Customers lift this servo out of its box by the lead. Your part seals the lead where it leaves the case, and keeps a 20 N pull off the solder joints.

The lead is flat: three round cores of 1.4 mm side by side at 1.4 mm pitch, joined by thin webs. The case wall is 1.1 mm thick. Its notch is 5.6 mm wide and 2.4 mm high, open at the bottom, where a soft gasket and the cover close it. Inside the wall, a recess 9.4 mm wide with 1.1 mm corner radii leaves a flat face 7.2 mm wide that rises 3.8 mm from the notch's open edge. Outside, the lead may bend any way, and it meets splashes and grit. The part goes into the notch from below with the lead already through it. Allow for 50,000 a year.

Silicone, compression moulded, gives the seal and the soft bend in one piece.

The neck is 6 × 2.8 mm, 0.4 mm larger each way than the notch, so closing the cover squeezes it onto the lead. Its length is the wall's 1.1 mm.

Inside, a flange 7 mm wide and 0.9 mm thick bears on the flat face and takes the pull. Outside, a shoulder and a 7.4 × 4.2 mm flange stop the grommet from being pushed in. The passage is three round lobes of 1.45 mm joined by a 0.7 mm web. It follows the cores, where a plain slot would leave leak paths between them. Glue in this close passage ties lead to grommet; the 20 N needs a pull test.

A 4.2 mm sleeve tapers from 6 × 3.2 to 5.4 × 2.8 mm, so the lead does not kink at the wall. The passage is constant along its length, so the mould's core draws straight out.

The part in CadQuery (millimetres):

```python
"""Grommet. Origin on the lead's centre line at the wall's inner face; the lead runs along x and is glued in, which relieves its solder joints."""

import cadquery as cq

LENGTH = 40.4
ENDS = 20.2  # twice the distance from the case's middle to the centre of its cavity's round end
CAVITY_W = 18
CORE_D, LEAD_WEB, LEAD_PLAY = 1.4, 0.7, 0.05
NECK_W = 6
NECK_H = 2.8
INNER_FLANGE = (0.9, 7, 3.3)  # long, wide, high
SHOULDER, FLANGE = (0.8, 6.2, 3.2), (0.9, 7.4, 4.2)
SLEEVE_ROOT, SLEEVE_TIP, SLEEVE_L, GROMMET_R = (6, 3.2), (5.4, 2.8), 4.2, 0.3
WALL_X = (ENDS + CAVITY_W) / 2  # inner face of the near wall


def lead_section():
    """The way through the grommet follows the flat lead's three cores."""
    return (
        cq.Sketch()
        .rect(2 * CORE_D, LEAD_WEB)
        .rarray(CORE_D, 1, 3, 1)
        .circle((CORE_D + LEAD_PLAY) / 2)
        .reset()
        .clean()
    )


def rounded(wide, high):
    return cq.Sketch().rect(wide, high).vertices().fillet(GROMMET_R).reset()


wall = LENGTH / 2 - WALL_X
sleeve_x = wall + SHOULDER[0] + FLANGE[0]
grommet = cq.Workplane("YZ").rect(NECK_W, NECK_H).extrude(wall)
grommet = grommet.union(
    cq.Workplane("YZ", origin=(0, 0, (INNER_FLANGE[2] - NECK_H) / 2))
    .placeSketch(rounded(*INNER_FLANGE[1:]))
    .extrude(-INNER_FLANGE[0])
)
for x, (long, wide, high) in ((wall, SHOULDER), (wall + SHOULDER[0], FLANGE)):
    grommet = grommet.union(
        cq.Workplane("YZ", origin=(x, 0, 0)).placeSketch(rounded(wide, high)).extrude(long)
    )
grommet = grommet.union(
    cq.Workplane("YZ", origin=(sleeve_x, 0, 0))
    .placeSketch(
        rounded(*SLEEVE_ROOT),
        rounded(*SLEEVE_TIP).moved(cq.Location(cq.Vector(0, 0, SLEEVE_L))),
    )
    .loft(ruled=True)
)
grommet = grommet.cut(
    cq.Workplane("YZ").placeSketch(lead_section()).extrude(sleeve_x + SLEEVE_L, both=True)
)

result = grommet
```
